Lid for the filler of a 40 L spray tank on a drone. Crews in wet gloves open it dozens of times a day.

Datum: centre of the neck's lip, z outward.
- Neck: 144 mm outside diameter, with two opposite ramps, centred 7 mm below the lip, that stand out to radius 76.5 mm, where they are 1.2 mm thick. Their undersides slope 30° and climb at 8 mm per turn. Each ramp ends in a stop at its low end, 40° round from its middle, and a pip stands out to radius 73.6 mm just before the shut position.
- A foam ring, radius 67.3 to 72 mm and 3 mm thick, lies on the lip and seals at 2 mm.
- The tank empties at up to 8 L/min and needs air, but must not slop out. An umbrella valve 20 mm across does this; its stem takes a 3 mm hole and grips 3 mm of thickness.
- The skirt may hang at most 20 mm below the lip.
- Pesticides and fertiliser.
- 300 a year.

Polypropylene stands up to the chemicals and flexes enough for the lugs to click over the pips. The cap is injection moulded with a 3 mm top.

Two lugs, each 30° wide, reach in to radius 73 mm, so they lie 3.5 mm under the ramps. A quarter turn draws the cap down 2 mm, onto a foam ring squeezed from 3 to 2 mm. The pips stand 0.6 mm into the lugs' path and keep the cap shut.

A lug inside a skirt would normally need a core that collapses or unscrews. Here there is a window in the top over each lug, and the mould reaches through it to form the lug's upper face. The windows lie outside the foam ring.

Four hollow grips, 36 mm long and 11 mm above the top, suit a gloved hand. Their centres lie at radius 50 mm, so their hollows end at 65 mm, 2.3 mm inside the foam ring, which is squeezed all round. With the centres 8 mm further out, at 58 mm, the hollows would run out to 73 mm, across the ring, which ends at 72 mm: each would leave an opening 1 mm wide past its edge, and liquid would run out through all four when the tank tips or slops. Air comes in through four 3 mm holes round the valve's stem: 133 cm³/s over 28 mm² is 4.7 m/s.

The part in build123d (millimetres):

```python
"""Tank cap."""

import math
from build123d import *

Z = Vector(0, 0, 1)
NECK_D = 144
CAP_D = 161
CAP_SKIRT = 15
CAP_WALL = 3
CAP_LEAD, CAP_THREAD_AT, CAP_THREAD_DEPTH, CAP_PLAY, CAP_LUG, CAP_LUGS = 8, -7, 4.5, 1, 30, (65, 245)  # a quarter turn draws two lugs under the neck's ramps
RAMP_FLANK = 30
RAMP_TIP = 0.6
CAP_BORE = NECK_D / 2 + CAP_THREAD_DEPTH + CAP_PLAY
RIM_GAP = 2
VENT_D = 3
VENT_R = 6


def sin(degrees):
    return math.sin(math.radians(degrees))


def cos(degrees):
    return math.cos(math.radians(degrees))


def tan(degrees):
    return math.tan(math.radians(degrees))


def polar(radius, angle, z=0):
    return Vector(radius * cos(angle), radius * sin(angle), z)


def at(origin, up=Z, x=None):
    """A place whose z axis is up."""
    return Location(Plane(origin, x_dir=x, z_dir=up))


def point(place, *p):
    return (place * Pos(*p)).position


def way(place, direction):
    return point(place, *direction) - place.position


def figure(corners, plane=Plane.XY):
    """A flat face through corners (u, v) or (u, v, radius), facing along the plane's normal."""
    if sum(a[0] * b[1] - b[0] * a[1] for a, b in zip(corners, corners[1:] + corners[:1])) < 0:
        corners = corners[::-1]
    spots, ends = [Vector(c[0], c[1]) for c in corners], []
    for k, p in enumerate(spots):
        radius = corners[k][2] if len(corners[k]) > 2 else 0
        back, on = (spots[k - 1] - p).normalized(), (spots[(k + 1) % len(spots)] - p).normalized()
        half = back.get_angle(on) / 2
        middle = p + (back + on).normalized() * (radius / sin(half) - radius) if radius else None
        ends.append((p + back * (radius / tan(half)), middle, p + on * (radius / tan(half))))
    edges = []
    for (start, middle, end), following in zip(ends, ends[1:] + ends[:1]):
        if middle is not None:
            edges.append(Edge.make_three_point_arc(start, middle, end))
        if (following[0] - end).length > 1e-6:
            edges.append(Edge.make_line(end, following[0]))
    return plane.location * Face(Wire(edges))


def oblong(u0, u1, v0, v1, radius=0):
    return [(u0, v0, radius), (u1, v0, radius), (u1, v1, radius), (u0, v1, radius)]


def turn(profile, place=Location(), mode=Mode.ADD):
    """Revolves (radius, z) corners about the place's z axis."""
    revolve(place * figure(profile, Plane.XZ), Axis(place.position, way(place, Z)), mode=mode)


def peg(spots, along, d, length, mode=Mode.ADD, taper=0):
    base = (Align.CENTER, Align.CENTER, Align.MIN)
    with Locations(*[at(s, along) for s in spots]):
        if taper:
            Cone(d / 2, d / 2 - length * tan(taper), length, align=base, mode=mode)
        else:
            Cylinder(d / 2, length, align=base, mode=mode)


def drill(spots, along, d, depth, taper=0):
    peg(spots, along, d, depth, Mode.SUBTRACT, taper)


def ramp_flank(radius, angle):
    """The height of the first ramp's underside."""
    return CAP_THREAD_AT + CAP_LEAD * (angle - 90) / 360 - RAMP_TIP - (NECK_D / 2 + CAP_THREAD_DEPTH - radius) * tan(RAMP_FLANK)


def cap_sectors(profile, angle):
    return [Solid.revolve(Rot(0, 0, middle - angle / 2) * figure(profile, Plane.XZ), angle, Axis.Z) for middle in CAP_LUGS]


def cap_lugs():
    """The two lugs, and the window over each, through which the mould forms the lug's upper face."""
    tip, top, shut = NECK_D / 2 + CAP_PLAY, RIM_GAP + CAP_WALL + 1, CAP_LUGS[0] - CAP_LUG / 2
    seat = ramp_flank(tip, shut)
    lug = [(tip, seat + 3.5), (CAP_BORE + 0.6, seat + 3.5), (CAP_BORE + 0.6, seat - 1), (tip, seat - 1.4)]
    window = [*[(r, ramp_flank(r, shut) - 0.02) for r in (tip - 0.2, CAP_BORE + 0.1)], (CAP_BORE + 0.3, top), (tip - 0.4, top)]
    return cap_sectors(lug, CAP_LUG), cap_sectors(window, CAP_LUG + 0.2)


r, top, (lugs, windows) = CAP_D / 2, RIM_GAP + CAP_WALL, cap_lugs()
with BuildPart() as cap:
    turn([(0, RIM_GAP), (CAP_BORE - 0.1, RIM_GAP), (CAP_BORE + 0.1, -CAP_SKIRT), (r + 1.5, -CAP_SKIRT), (r + 1.5, 2.5 - CAP_SKIRT),
          (CAP_BORE + 3.2, 2.5 - CAP_SKIRT),
          (CAP_BORE + 2.9, top, 2), (62, top), (61, top + 1), (58, top + 1), (57, top), (33, top), (32, top + 1), (29, top + 1), (28, top), (0, top)])
    add(lugs)
    add(windows, mode=Mode.SUBTRACT)  # the mould's way to the lugs
    for a in (0, 90, 180, 270):
        grip = Plane(polar(50, a, top - 1), x_dir=polar(1, a))  # far enough in for its hollow to end inside the foam ring
        extrude(figure(oblong(-18, 18, -7.5, 7.5, 5), grip), 12, taper=12)
        extrude(figure(oblong(-15, 15, -5.2, 5.2, 3), grip.offset(1 - CAP_WALL)), 11, taper=12, mode=Mode.SUBTRACT)
    drill([polar(radius, 90 * k, RIM_GAP) for radius, count in ((0, 1), (VENT_R, 4)) for k in range(count)], Z, VENT_D, CAP_WALL)  # the vent valve's stem and air

result = cap.part
```
